A watertight electrical box on an outdoor machine has a floor, front and back in one folded U, 180 mm long and 100 mm high outside, with 3 mm outer radii at the bottom. Design the wall that closes each end of it; two per box make 400 a year. A flat rim is welded over the top edge. Five M16 cable glands, with 20 mm nuts inside, pass through each wall. Measured forward from the wall's middle and up from its bottom edge, they lie at 66, 36 and 6 mm at height 56, and at -24 and -58 mm at height 82. Cables tug at the glands when people work on the machine, and the box is hosed down.

I lay the wall over the U's end instead of fitting it inside. The seam then runs along an outer corner, where the torch reaches it in one unbroken pass, and small errors in the folded width don't matter.

So the outline is the U's own: 180 x 100 mm, with 3 mm radii at the two bottom corners that follow its bends. The top corners are square, to meet the rim. It is cut from 1.5 mm DC01, which suits a welded joint to thin sheet.

The five holes are 16.3 mm, a close clearance for the glands' M16 threads, so the seal under each gland has metal all round. At the closest pitch, 30 mm, the nuts' corners are nearly 7 mm apart. A flat plate has no hand: the same piece serves both ends.

The part in build123d (millimetres):

```python
"""Box side."""

from build123d import *

BOX_L = 180
BOX_H = 100
BOX_T = 1.5
BOX_BEND = 1.5
GLAND_HOLE = 16.3
STUD_Z, UPPER_PORT_Z = 56, 82
SIDE_PORTS = {"minus": (66, STUD_Z), "battery": (36, STUD_Z), "plus": (6, STUD_Z), "signal": (-24, UPPER_PORT_Z), "brake": (-58, UPPER_PORT_Z)}

with BuildPart() as wall:
    with BuildSketch() as outline:
        Rectangle(BOX_L, BOX_H, align=(Align.CENTER, Align.MIN))
        fillet(outline.vertices().group_by(Axis.Y)[0], BOX_T + BOX_BEND)
        with Locations(*SIDE_PORTS.values()):
            Circle(GLAND_HOLE / 2, mode=Mode.SUBTRACT)
    extrude(amount=BOX_T)

result = wall.part
```
